Each of a drone's four control surfaces is moved by a pushrod from below. This lever joins the rod to the foam surface.

Measured from the hinge axis, x forward and y up, in mm:
- the rod's pin, 1.6 in diameter, must lie 11 straight below the axis, to match the servo's 11 mm arm;
- the clevis on the rod has a slot 1.7 wide and 6 deep;
- the foam has a slot right through it, 1.9 wide, from x −22.1 to −5.9;
- the surface swings 20° either way;
- the servo works at 0.1 N m, which makes a rod force of 9 N, and stalls at 0.3 N m, or 27 N.

Used outdoors in the sun. With four per aircraft, 1,200 a year.

The clevis decides the thickness: 1.5 mm in a 1.7 mm slot. The lever prints flat in ASA, so the rod's pull stays within the layers, and the material stands sunlight.

The foot is 16 mm long and reaches 3 mm above the hinge line, which gives the glue two large faces in soft foam. From there the lever runs forward to an eye 4.4 mm across, right under the hinge, so surface and servo arm turn alike. The hole is 1.8 mm, an easy fit for the pin.

The weakest section is where the lever leaves the foot. With a lower edge straight from the foot to the eye it would be 3.3 x 1.5 mm, and a stalled servo would bring it near 40 MPa, about what ASA bears. A jammed surface could then break the horn, and that would cost the aircraft a control surface. One thickness throughout keeps it a flat print that suits both the clevis and the foam's slot, so the lever grows deeper instead, downward into free air. A corner in the outline at x −6, y −13 makes it 5 mm deep where it leaves the foot. At full throw a 9 N pull bends and stretches it to less than 7 MPa there, and a stalled servo to less than 20 MPa, half of what ASA bears.

The model, in CadQuery:

```python
"""Horn."""

import cadquery as cq

PRINT_PLAY = 0.2
ARM_L = 11
CLEVIS_PIN = 1.6
ARM_T = 1.5
HORN_Y, HORN_UP = (-22, -6), 3  # the horn's foot, from the hinge

eye = 2.2
horn = (  # about the hinge: x forward, y up
    cq.Workplane("XY")
    .polyline([
        (HORN_Y[0], HORN_UP),
        (HORN_Y[0], -6),
        (HORN_Y[1], -13),
        (-1, -ARM_L - eye + 0.3),
        (0, -ARM_L + eye - 0.1),
        (HORN_Y[1], -8),
        (HORN_Y[1], HORN_UP),
    ])  # 5 deep where the lever leaves the foot, for a stalled servo
    .close()
    .extrude(ARM_T / 2, both=True)
    .moveTo(0, -ARM_L)
    .circle(eye)
    .extrude(ARM_T / 2, both=True)
    .moveTo(0, -ARM_L)
    .circle((CLEVIS_PIN + PRINT_PLAY) / 2)
    .extrude(ARM_T, both=True, combine="cut")
)

result = horn
```
